Covers the limit switches and their wires along one side of a linear actuator, and carries the front switch. x is to the right, y forward from the motor plate's face, z up from the screw's axis.

- Front block, y 155 to 185: seat on top at z = 47.5, side face at x = 38, M4 thread in the top at x = 1, y = 174.
- Motor plate at y = 0: M4 thread facing forward at x = 46.5, z = 11; the plate's edge is at x = 53.
- The switch and its spacer, 14.4 mm high together, hang inside on two M2 x 16 screws put in from below, at x = -0.5, y = 131.75 and 141.25. The spacer lies against the sheet, and its screw holes are 3.6 mm wide.
- The motor's underside is at z = 51.3. To slacken the belt, the motor slides down by up to 3 mm.
- Two wire looms, 9 mm across, leave over the top edge at y = 12 and y = 25. They must be laid in, not threaded through.
- Vibration and dust; 300 a year.

Two faces need covering, so an angle is enough: 1.2 mm steel sheet, cut, folded twice and powder coated.

The top lies on the block's seat and the side against its flank. The outside is then at z = 48.7, 2.6 mm under the motor. With the cover on, the motor can come down by only 2.6 of its 3 mm; to lower it further, take the cover off first. At the rear, the second fold turns a tab outward to x = 52 for the screw in the motor plate. A relief above the tab lets it fold freely.

Over the first 33 mm the top is cut away and the side lowered to z = 36. Both looms can then be laid across the edge.

Sheet of 1.2 mm holds only three turns of an M2 thread. Drawn collars, 0.8 mm deep, bring the switch's threads to 2 mm, or five turns, without loose nuts inside.

The model, in build123d:

```python
"""Body cover."""

from build123d import *

SHEET = 1.2
CLEAR = {2: 2.4, 3: 3.2, 4: 4.5, 6: 6.6, 10: 11}
BLOCK_Y = 185
BLOCK_X = (-52, 38)
BLOCK_Z = (-37.5, 47.5)
SWITCH_X = -0.5
SWITCH_PITCH = 9.5
FRONT_SWITCH_Y = 136.5
SWITCH_HOLES = (-SWITCH_PITCH / 2, SWITCH_PITCH / 2)
SWITCH_SCREWS = [(SWITCH_X, FRONT_SWITCH_Y + hole) for hole in SWITCH_HOLES]
COVER_LEFT_X, COVER_LOW_Z, COVER_CORNER_R, COVER_SCREW = -12.5, -1, 1.5, (1, 174)
TAB_END_X, TAB_TOP_Z, TAB_SCREW, TAB_RELIEF = 52, 20, (46.5, 11), (3.5, 2)
COVER_TOP_Y, COVER_CUT_Z, COVER_CUT_R = 33, 36, 3  # under the motor the top stops short of the plate, so that no loom is threaded through the cover
DRAWN_COLLAR = (2.8, 0.8)  # of the M2 threads


def chamfered(points):
    """A closed outline of (diameter, z, chamfer) as plain (radius, z) corners."""
    corners, out = [Vector(p[0] / 2, p[1]) for p in points], []
    for k, (here, point) in enumerate(zip(corners, points)):
        neighbours = (corners[k - 1], corners[(k + 1) % len(points)])
        out += [here + (other - here).normalized() * point[2] for other in neighbours] if any(point[2:]) else [here]
    return [(p.X, p.Y) for p in out]


def half_section(outside, inside):
    inside = inside or [(0, outside[0][1]), (0, outside[-1][1])]
    with BuildSketch(Plane.XZ) as section:
        Polygon(*chamfered(outside + inside[::-1]), align=None)
    return section.sketch


def sink(places, way, outline):
    """Cuts a hole of that outline, (diameter, depth), at each place of the piece being built."""
    for place in places:
        plane = Plane(place, z_dir=way)
        revolve(plane.location * half_section(outline, [(0, 0)] + [(0, outline[-1][1])] * bool(outline[-1][0])), Axis(place, way), mode=Mode.SUBTRACT)


def level(places, z):
    return [(x, y, z) for x, y in places]


def folded_strip(plane, inner, outer):
    """The section of a folded sheet, from the corners of its two faces."""
    with BuildSketch(plane) as section:
        with BuildLine():
            FilletPolyline(*inner, radius=SHEET)
            FilletPolyline(*outer, radius=2 * SHEET)
            Line(inner[0], outer[0])
            Line(inner[-1], outer[-1])
        make_face()
    return section.sketch


UP = (0, 0, 1)
ON_BASE = (Align.CENTER, Align.CENTER, Align.MIN)

side, top = BLOCK_X[1], BLOCK_Z[1]
with BuildPart() as cover:
    extrude(folded_strip(Plane.XZ, [(COVER_LEFT_X, top), (side, top), (side, COVER_LOW_Z)],
                         [(COVER_LEFT_X, top + SHEET), (side + SHEET, top + SHEET), (side + SHEET, COVER_LOW_Z)]), BLOCK_Y, dir=(0, 1, 0))
    fillet(cover.edges().filter_by(Axis.Z).group_by(Axis.X)[0].sort_by(Axis.Y)[-1], COVER_CORNER_R)
    with Locations((side, 0, COVER_LOW_Z)):
        Box(SHEET, TAB_RELIEF[0], TAB_TOP_Z + TAB_RELIEF[1] - COVER_LOW_Z, align=Align.MIN, mode=Mode.SUBTRACT)
    extrude(folded_strip(Plane.XY.offset(COVER_LOW_Z), [(side + SHEET, TAB_RELIEF[0]), (side + SHEET, SHEET), (TAB_END_X, SHEET)],
                         [(side, TAB_RELIEF[0]), (side, 0), (TAB_END_X, 0)]), TAB_TOP_Z - COVER_LOW_Z, dir=UP)
    with BuildSketch(Plane.YZ.offset(COVER_LEFT_X)):
        with Locations((0, top)):
            RectangleRounded(2 * COVER_TOP_Y, 2 * (top - COVER_CUT_Z), COVER_CUT_R)
    extrude(amount=TAB_END_X - COVER_LEFT_X, mode=Mode.SUBTRACT)
    with Locations(*level(SWITCH_SCREWS, top - DRAWN_COLLAR[1])):
        Cylinder(DRAWN_COLLAR[0] / 2, DRAWN_COLLAR[1], align=ON_BASE)
    with BuildSketch(Plane.XY.offset(COVER_CUT_Z)):
        with Locations(COVER_SCREW):
            Circle(CLEAR[4] / 2)
        with Locations(*SWITCH_SCREWS):
            Circle(2 / 2)
    extrude(amount=top, mode=Mode.SUBTRACT)
    sink([(TAB_SCREW[0], 0, TAB_SCREW[1])], (0, 1, 0), [(CLEAR[4], 0), (CLEAR[4], SHEET)])

result = cover.part
```
